- Covers the service hatch over a drone's power plugs, and comes off for maintenance.
- Datum: aircraft centre, y back, z = 0 on the flat roof. The hatch spans x = ±66, y = -216 to -158.
- Fixing points in the roof: pilot holes for 2.9 mm screws at (±88, -192).
- Beside the hatch, slots for cable ties go through the roof at (±80, -178.5) and (±80, -169.5), each 6 mm across and 3 mm along y. They must be covered too.
- Two bolts are sunk in the roof at (±24.5, -230), in recesses 18.5 mm across and 10 mm deep.
- A foam seal 2 mm thick lies on the roof round the hatch and wants to be squeezed to 1.4 mm.
- Neighbours: round antenna feet, 46 across, at (±161, -189); a tank whose front face is at y = -136 and which lifts straight up; the roof's front edge, at y = -238 between x = ±62 and running back from there to y = -219 at x = ±156.
- Sun, rain, spray chemicals and hosing. No load beyond handling.
- 20,000 a year.

Sun and water are the main enemies here, so I choose ASA, which weathers well unpainted, and mould it with a 2.5 mm wall.

- The footprint is 208 mm wide and runs from y = -239 to -150.5. That covers the hatch and the tie slots with room for a seal, and stays 14.5 mm clear of the tank as it lifts. In front the rim hangs 1 mm over the roof's edge, and presses the seal with the other 2.4 mm of its width. But it crosses both bolt recesses, and there, for up to 15 mm each, nothing backs the foam and water can get in under the rim. A rubber plug must fill each recess round the bolt's head, flush with the roof.
- The walls lean inward to a smaller top, 26 mm up, which sheds water and releases the moulding.
- The rim ends 1.4 mm above the roof, while two 12.5 mm screw bosses reach down to it. Tightening the screws therefore sets the foam's squeeze and cannot crush it.
- The screw heads sit deep in the bosses, 3.5 mm above the roof, so short screws do. But the screws stand inside the foam seal, and each recess holds water 7 mm deep, which would creep past a bare head and under the boss to the hatch. So I put an EPDM rubber washer, 3 x 6 x 1 mm, under each head to seal the 3.3 mm hole. It fits the recess's floor, 7.5 mm across, and a 13 mm screw still reaches 9.5 mm into the roof. The model shows the hood without its screws and these washers, and still lacks the plugs for the bolt recesses.
- Six slots in the front form a grille. They are blind, so no water gets through, and they run out forward to drain.

CAD program (CadQuery, mm):

```python
"""Hood."""

from math import radians, tan
import cadquery as cq

DRAFT = 1
HOOD = [[(50, -240), (106, -228), (100, -150)], [(40, -216), (74, -209), (70, -160)]]
HOOD_H, HOOD_VENT_Z, HOOD_SCREW, COVER_WALL = 26, 9, (88, -192), 2.5
FOAM_FITTED = 1.4


def lean(height, angle=DRAFT):
    return height * tan(radians(angle))


def both_sides(points):
    return [*points, *[(-x, y) for x, y in reversed(points)]]


def inset(points, by):
    """The corners of an anticlockwise polygon whose sides have moved inward."""
    ring = [cq.Vector(*p) for p in points]
    normals = [cq.Vector(0, 0, 1).cross(b - a).normalized() for a, b in zip(ring, ring[1:] + ring[:1])]
    moved = [p + (m + n) * (by / (1 + m.dot(n))) for p, m, n in zip(ring, normals[-1:] + normals, normals)]
    return [(p.x, p.y) for p in moved]


def figure(z, points, r):
    """A polygon with rounded corners, at height z."""
    outline = cq.Sketch().polygon([*points, points[0]]).vertices().fillet(r)
    return outline.moved(cq.Location(cq.Vector(0, 0, z)))


def block(z0, z1, x0, x1, y0, y1, r):
    """A rounded block drawn from z0 to z1; it narrows on the way."""
    corners = [(x0, y0), (x1, y0), (x1, y1), (x0, y1)]
    less = lean(abs(z1 - z0))
    return (
        cq.Workplane("XY")
        .placeSketch(figure(z0, corners, r), figure(z1, inset(corners, less), r - less))
        .loft(ruled=True)
    )


def turned(profile, x, y):
    """Revolves a profile of (diameter, height) about a vertical axis."""
    points = [(0, profile[0][1]), *[(d / 2, z) for d, z in profile], (0, profile[-1][1])]
    return cq.Workplane("XZ", origin=(x, y, 0)).polyline(points).close().revolve(360, (0, 0), (0, 1))


def hood_body(wall=0):
    bottom, top = [both_sides(half) for half in HOOD]
    return (
        cq.Workplane("XY")
        .placeSketch(
            figure(0, inset(bottom, 1.4 * wall), 8),
            figure(HOOD_H - wall, inset(top, 0.6 * wall), 8),
        )
        .loft(ruled=True)
    )


# the rim lies on the foam seal, the screws' bosses on the roof
foam = cq.Workplane("XY", origin=(0, -250, 0)).box(240, 110, FOAM_FITTED, centered=(True, False, False))
cavity = (
    hood_body(COVER_WALL)
    .union(foam)
    .cut(block(HOOD_H, HOOD_VENT_Z - COVER_WALL, -36.7, 36.7, -245, -217.5, 2))
)
for x, y in both_sides([HOOD_SCREW]):
    cavity = cavity.cut(turned([(12.5 - 2 * lean(HOOD_H), 0), (12.5, HOOD_H)], x, y))

hood = hood_body().cut(cavity)
for x, y in both_sides([HOOD_SCREW]):
    # a rubber washer under the head seals the hole
    hood = hood.cut(turned([(3.3, 0), (3.3, COVER_WALL), (7.5, COVER_WALL), (8.5, HOOD_H)], x, y))
for x in range(-30, 31, 12):
    # the grille is blind, and drains forward
    hood = hood.cut(block(HOOD_H, HOOD_VENT_Z, x - 4.2, x + 4.2, -245, -220, 2))

result = hood
```
